Design the arm that joins a drone's centre frame to one motor. Four per aircraft, 1,200 a year, all the same if possible.

Datum: the point where the motor's axis crosses the arm's.

- Frame: two clamps, bored 22.05 mm and 10 mm long, centred 219 and 249 mm inboard. A 3 mm pin enters from below in one of them and sets the arm's roll: 3° one way, using the inner clamp, for anticlockwise rotors; 3° the other way, using the outer clamp, for clockwise ones.
- Motor housing: grips from 19 mm inboard to 10 mm outboard, also at 22.05 mm.
- Landing leg: a 12 mm tube, straight through at the datum.
- Inside: a circuit board 18 mm wide and 1.6 mm thick slides in from the outer end and sheds about 2 W into the arm in hover, 5.5 W at the peak.

A hard landing pushes up with 150 N at the leg. The end carries about 0.30 kg, and the rotors shake it at 77 to 81 Hz in hover.

Stiffness decides the wall. From the outer clamp's edge 214 mm stand free. With a 1.5 mm aluminium wall the end gives 108 N/mm and rings at 95 Hz, above the rotors. A 1 mm wall would ring at 81 Hz. A 2 mm wall would leave an 18 mm bore, too tight for the board. Aluminium also spreads the board's heat.

So it is 22 × 1.5 mm tube in 6061-T6, sawn to 265 mm. It runs 1 mm past the inner clamp and ends with the housing's grip. It weighs 68 g.

Two 3.1 mm pin holes, turned 3° opposite ways and cut through the lower wall only, let one arm serve both rotor hands. In a hard landing the outer one sees 150 N × 219 mm, about 83 MPa on the remaining section. The leg's hole is 12.1 mm through both walls. A 0.5 mm chamfer inside each end leads in what slides through.

The model, in CadQuery:

```python
"""Arm."""

import math

import cadquery as cq

ARM_REACH = 325
ARM_TWIST = 3  # each arm is turned about its own axis, so that thrust adds to its rotor's yaw torque
LEAD_IN = 0.5
ARM_D, ARM_ROOT, ARM_TIP = 22, 70, 10
ARM_WALL = 1.5  # as stiff as a 1 mm carbon wall: the arm's first mode, over 90 Hz, lies above the rotors' 77 to 81 in hover
ARM_BORE = ARM_D - 2 * ARM_WALL
CLAMP_STATIONS = (76, 106)
ARM_PIN_HOLE = 3.1
LEG_D = 12


def drilled(x, way, d, depth):
    return (
        cq.Workplane(cq.Plane(origin=(x, 0, 0), xDir=(1, 0, 0), normal=way))
        .workplane(offset=-ARM_D / 2 - 1)
        .circle(d / 2)
        .extrude(depth + 1)
    )


def arm_holes():
    """Place on the tube, way in, diameter, depth. The two pin holes set the twist, one for each hand of rotor; the leg passes through both walls."""
    pins = [
        (r - ARM_REACH, (0, math.sin(math.radians(twist)), math.cos(math.radians(twist))), ARM_PIN_HOLE, ARM_D / 2)
        for r, twist in zip(CLAMP_STATIONS, (ARM_TWIST, -ARM_TWIST))
    ]
    return pins + [(0, (0, 0, 1), LEG_D + 0.1, ARM_D + 5)]


result = (
    cq.Workplane("YZ")
    .workplane(offset=ARM_ROOT - ARM_REACH)
    .circle(ARM_D / 2)
    .circle(ARM_BORE / 2)
    .extrude(ARM_REACH - ARM_ROOT + ARM_TIP)
    .edges("%CIRCLE")
    .edges(cq.selectors.RadiusNthSelector(0))
    .chamfer(LEAD_IN)
)
for hole in arm_holes():
    result = result.cut(drilled(*hole))
```
